Design the fixed housing of a robot's waist joint, 60 a year. Datum: foot plane and waist axis, sizes in mm.

- Below: plate 344 square; six M8 from underneath on a 240 circle.
- Bearing: 165 × 22, seat at z 172, ten M5 on 148.
- Gear ring: 110 diameter, seat at z 132.2, twelve M5 on 100.
- Motor flange, from below: spigot 90, face at z 114, four M5 on 100.
- Turntable: 340 diameter, underside at z 200. A 37 diameter tube hangs from it at radius 109.5 to z 169 and swings ±153° from the rear, trailing two 14 mm cable sleeves. Stop it there through 24 thick pads, about 4.3 kN.
- Limit sensors: radius 136, z 181, ±151.7° from the front.
- Rear connector panel: 138 × 85, inner face at x −236, centre z 51.5, four M4 on 127 × 50.
- Motor: 60 square, hangs from its flange down to z 15; plugs at z 52 and 27.5, wired from the rear.
- On the drum's floor: two sleeve clips, M5 at radius 129, ±142° from the front; an earth screw, M4 at x −117.5, y −42.8.

Loads: 275 N·m tipping, 265 N·m torque. Gear grease inside.

The shape is a drum round a pedestal, with a ring-shaped room between them for the cables. Sixty a year suits a sand casting in A356 with one core; a solid block would mostly become chips.

The drum is 155 mm in radius just above its foot rim, with a 7 mm wall and 1.1° draft. It ends at z 197, 3 mm under the turntable. The floor is 14 mm thick for the M8 threads. The pedestal is 68 mm in radius, which leaves the sleeves about 80 mm to roll in. It widens to 88 mm under the bearing, and the hanging tube, which sweeps from 91 to 128 mm, passes 3 mm outside that. It also passes 3 mm inside the sensor pads, whose inner faces stand 131 mm from the axis. Both faces are left as cast, and a sand casting of this size can be out by 1 mm or more. At 90 and 129 mm the gaps would be only 1 mm, and the tube could rub or jam; 3 mm is more than the 2.5 mm of stock that covers the same error on the machined faces. Milling both faces would also do, but the cutter would leave a round corner beside the rib, where the stop pads sit. The rim keeps 5.5 mm of metal round the bearing, and the sensors overhang their pads by 1 mm.

Bearing, gear ring and motor flange must share one axis, so their bores are cut in one set-up.

One 14 mm rib at the front takes a pad on each side. It ties into pedestal and wall, so the stop load does not bend a free post. A box at the rear carries the panel.

The part in CadQuery (millimetres):

```python
"""Base."""

import math
import cadquery as cq


def polar(radius, angle):
    return radius * math.cos(math.radians(angle)), radius * math.sin(math.radians(angle))


LEAD_IN = 0.5  # chamfer at seats and spigots
SLIP = 0.04  # play of the bearing in its seat, added to the seat
CLOSE = 0.02  # play of the pilots that centre a strain wave set or a servo
STOCK = 2.5  # left on a casting where it is machined
DRAFT = 1.1
LEAN = math.tan(math.radians(DRAFT))
WAIST_SWING = 150


class CUP_32:
    od, width, circle, count, length, proud = 110, 14, 100, 12, 44, 6.2


class SLEWING:  # crossed roller bearing
    od, width, count, outer = 165, 22, 10, 148


class SENSOR:
    length, width, holes = 25, 12, 19


def cup_floor(cup):
    """From the circular spline's inner face to the flexspline's output face."""
    return cup.length - cup.width - cup.proud


class FLAG:
    tongue = 8


def trip(swing, radius):
    """The angle from a flag to its limit sensor: the flag's edge reaches the eye at the end of the range."""
    return swing + round(math.degrees(FLAG.tongue / 2 / radius), 1)


DRUM_R, DRUM_HEIGHT, DRUM_WALL, DRUM_PARTING, BASE_FLOOR = 155, 197, 7, 8, 14
BOX_X, BOX_WIDTH, BOX_TOP, BOX_RIM = -236, 140, 95, 12  # connector box
BOX_MID = (DRUM_PARTING + BOX_TOP) / 2
PANEL = cq.Plane((BOX_X, 0, BOX_MID), (0, 0, 1), (-1, 0, 0))
TURNTABLE = 15
TURNTABLE_Z = 215
HUB_FLANGE = 6
SLEWING_Z = TURNTABLE_Z - TURNTABLE - HUB_FLANGE - SLEWING.width
WAIST_CUP_Z = SLEWING_Z - 2 - cup_floor(CUP_32)
WAIST_SPLINE_Z = WAIST_CUP_Z - CUP_32.width
WAIST_MOTOR_Z = 114
WAIST_WELL = 90
WAIST_WELL_Z = 125.5


class MOTOR_FLANGE:  # carries the waist motor, its seal and an O-ring
    circle, seat = 100, 112


PEDESTAL_IN, PEDESTAL_R, PEDESTAL_TOP_R, PEDESTAL_TOP, SLEWING_RELIEF = 60, 68, 88, SLEWING_Z + 3, 132  # the rim stays as cast, 3 from the hanging tube
STOP_RIB, STOP_TOP, STOP_HEIGHT, STOP_FROM = 14, 186, 28, 84  # one rib in front, from the pedestal to the wall, with a buffer on each side
WAIST_SENSOR_R, WAIST_SENSOR_Z, WAIST_PAD = 136, 181, (SENSOR.length + 18, SENSOR.width + 3, 5.5)
WAIST_SENSORS = [
    cq.Location((0, 0, 0), (0, 0, 1), side * trip(WAIST_SWING, WAIST_SENSOR_R))
    * cq.Location((WAIST_SENSOR_R, 0, 0), (0, 0, 1), 90)
    for side in (1, -1)
]
SENSOR_HOLES = [
    place * cq.Location((x, 0, 0))
    for place in WAIST_SENSORS
    for x in (-SENSOR.holes / 2, SENSOR.holes / 2)
]
ZERO_MARK, ZERO_MARK_LENGTH = 3, 8  # a groove in front; the waist's zero is read against another in the turntable
BASE_CLIPS = [polar(129, side * 142) for side in (1, -1)]
BASE_EARTH = polar(125, 200)


def spun(profile):
    """The solid of a cast or bought profile of (radius, z) or (radius, z, fillet) corners."""
    sketch = cq.Sketch().polygon([c[:2] for c in profile + profile[:1]])
    for x, y, radius in (c for c in profile if len(c) == 3):
        corner = cq.selectors.NearestToPointSelector((x, y, 0))
        sketch = sketch.vertices(corner).fillet(radius).reset()
    return cq.Workplane("XZ").placeSketch(sketch).revolve(360, (0, 0, 0), (0, 1, 0))


def level(z):
    return cq.Workplane("XY", origin=(0, 0, z))


DRUM_TOP_R = DRUM_R - LEAN * (DRUM_HEIGHT - DRUM_PARTING)


def base_blank():
    drum = spun([
        (0, -STOCK),
        (DRUM_R + 1.5, -STOCK),
        (DRUM_R + 2, DRUM_PARTING),
        (DRUM_R, DRUM_PARTING + 4),
        (DRUM_TOP_R, DRUM_HEIGHT + STOCK),
        (0, DRUM_HEIGHT + STOCK),
    ])
    box = (
        cq.Workplane("XY", origin=(BOX_X - 4 + 65, 0, DRUM_PARTING))
        .placeSketch(cq.Sketch().rect(130, BOX_WIDTH + 2).vertices().fillet(5).reset())
        .extrude(BOX_TOP - DRUM_PARTING, taper=DRAFT)
        .faces(">Z").edges().fillet(3)
    )
    return drum.union(box)


def plug_window():
    """The way through the pedestal to the waist motor's plugs."""
    return (
        cq.Workplane("YZ", origin=(-PEDESTAL_R - 6, 0, BOX_MID))
        .rect(44, 56).extrude(24)
        .edges("|X").fillet(10)
    )


def base_room():
    """The ring in which the harness sweeps, the wells above and below the pedestal's deck, and the connector box."""
    inside, top, deck = DRUM_R - DRUM_WALL, DRUM_HEIGHT + STOCK, WAIST_SPLINE_Z + STOCK
    ring = spun([
        (PEDESTAL_R, BASE_FLOOR, 6),
        (inside, BASE_FLOOR, 6),
        (DRUM_TOP_R - DRUM_WALL, top),
        (0, top),
        (0, WAIST_WELL_Z + STOCK),
        (WAIST_WELL / 2 - STOCK, WAIST_WELL_Z + STOCK, 2),
        (WAIST_WELL / 2 - STOCK, deck),
        (CUP_32.od / 2 - STOCK, deck, 3),
        (CUP_32.od / 2 - STOCK, PEDESTAL_TOP + STOCK),
        (PEDESTAL_TOP_R, PEDESTAL_TOP + STOCK),
        (PEDESTAL_TOP_R, SLEWING_Z - 14, 3),
        (PEDESTAL_R, SLEWING_Z - 26, 6),
    ])
    well = spun([
        (0, -STOCK),
        (PEDESTAL_IN, -STOCK),
        (PEDESTAL_IN, WAIST_MOTOR_Z - STOCK, 6),
        (0, WAIST_MOTOR_Z - STOCK),
    ])
    box = (
        cq.Workplane("YZ", origin=(BOX_X - 5, 0, BOX_MID))
        .rect(BOX_WIDTH - 2 * BOX_RIM, BOX_TOP - DRUM_PARTING - 2 * BOX_RIM).extrude(125)
        .edges("|X").fillet(6)
    )
    # the pads' inner faces stay as cast, 131 from the axis and 3 from the hanging tube
    pads = (
        level(WAIST_SENSOR_Z + STOCK)
        .pushPoints([place * cq.Location((0, -9, 0)) for place in WAIST_SENSORS])
        .rect(SENSOR.length + 5, SENSOR.width + 16).extrude(-14)
    )
    rib = (
        level(STOP_TOP)
        .center((STOP_FROM + inside) / 2, 0)
        .rect(inside - STOP_FROM, STOP_RIB).extrude(-STOP_HEIGHT)
    )
    return ring.union(well).union(box).union(plug_window()).cut(pads).cut(rib)


# the machined faces: underside, top and connector panel
machined = cq.Workplane("XY", origin=(BOX_X, 0, 0)).box(900, 900, DRUM_HEIGHT, centered=(False, True, False))

# the seats of the bearing, the strain wave set and the motor flange, with their lead-ins
bearing_r = (SLEWING.od + SLIP) / 2
spline_r = (CUP_32.od + CLOSE) / 2
seats = spun([
    (0, WAIST_MOTOR_Z - 2 * STOCK),
    (MOTOR_FLANGE.seat / 2, WAIST_MOTOR_Z - 2 * STOCK),
    (MOTOR_FLANGE.seat / 2, WAIST_MOTOR_Z),
    (WAIST_WELL / 2 + LEAD_IN, WAIST_MOTOR_Z),
    (WAIST_WELL / 2, WAIST_MOTOR_Z + LEAD_IN),
    (WAIST_WELL / 2, WAIST_SPLINE_Z),
    (spline_r, WAIST_SPLINE_Z),
    (spline_r, SLEWING_Z - 1 - LEAD_IN),
    (spline_r + LEAD_IN, SLEWING_Z - 1),
    (SLEWING_RELIEF / 2, SLEWING_Z - 1),
    (SLEWING_RELIEF / 2, SLEWING_Z),
    (bearing_r, SLEWING_Z),
    (bearing_r, PEDESTAL_TOP - LEAD_IN),
    (bearing_r + LEAD_IN, PEDESTAL_TOP),
    (PEDESTAL_TOP_R + 4, PEDESTAL_TOP),
    (PEDESTAL_TOP_R + 4, STOP_TOP),
    (0, STOP_TOP),
])

pad_length, pad_width, pad_radius = WAIST_PAD
sensor_pockets = (
    level(WAIST_SENSOR_Z)
    .pushPoints(WAIST_SENSORS)
    .rect(pad_length, pad_width).extrude(STOCK + 1)
    .edges("|Z").fillet(pad_radius)
)

base = base_blank().cut(base_room()).intersect(machined).cut(seats).cut(sensor_pockets)

base = (
    base
    .copyWorkplane(level(SLEWING_Z))
    .polarArray(SLEWING.outer / 2, 0, 360, SLEWING.count).hole(5, 10)
    .copyWorkplane(level(WAIST_SPLINE_Z))
    .polarArray(CUP_32.circle / 2, 0, 360, CUP_32.count).hole(5, 13)
    .copyWorkplane(level(WAIST_MOTOR_Z))
    .polarArray(MOTOR_FLANGE.circle / 2, 45, 360, 4).circle(5 / 2).cutBlind(12)
    .copyWorkplane(level(WAIST_SENSOR_Z))
    .pushPoints(SENSOR_HOLES).hole(3, 7)
    .copyWorkplane(level(BASE_FLOOR))
    .polarArray(240 / 2, 30, 360, 6).hole(8, BASE_FLOOR)
    .copyWorkplane(level(BASE_FLOOR))
    .pushPoints(BASE_CLIPS).hole(5, BASE_FLOOR)
    .copyWorkplane(level(BASE_FLOOR))
    .pushPoints([BASE_EARTH]).hole(4, BASE_FLOOR)
    .copyWorkplane(level(DRUM_HEIGHT))
    .pushPoints([(DRUM_TOP_R + 0.5, 0)]).hole(ZERO_MARK, ZERO_MARK_LENGTH)
    .copyWorkplane(cq.Workplane(PANEL))
    .rarray(50, 127, 2, 2).hole(4, 10)
)

result = base
```
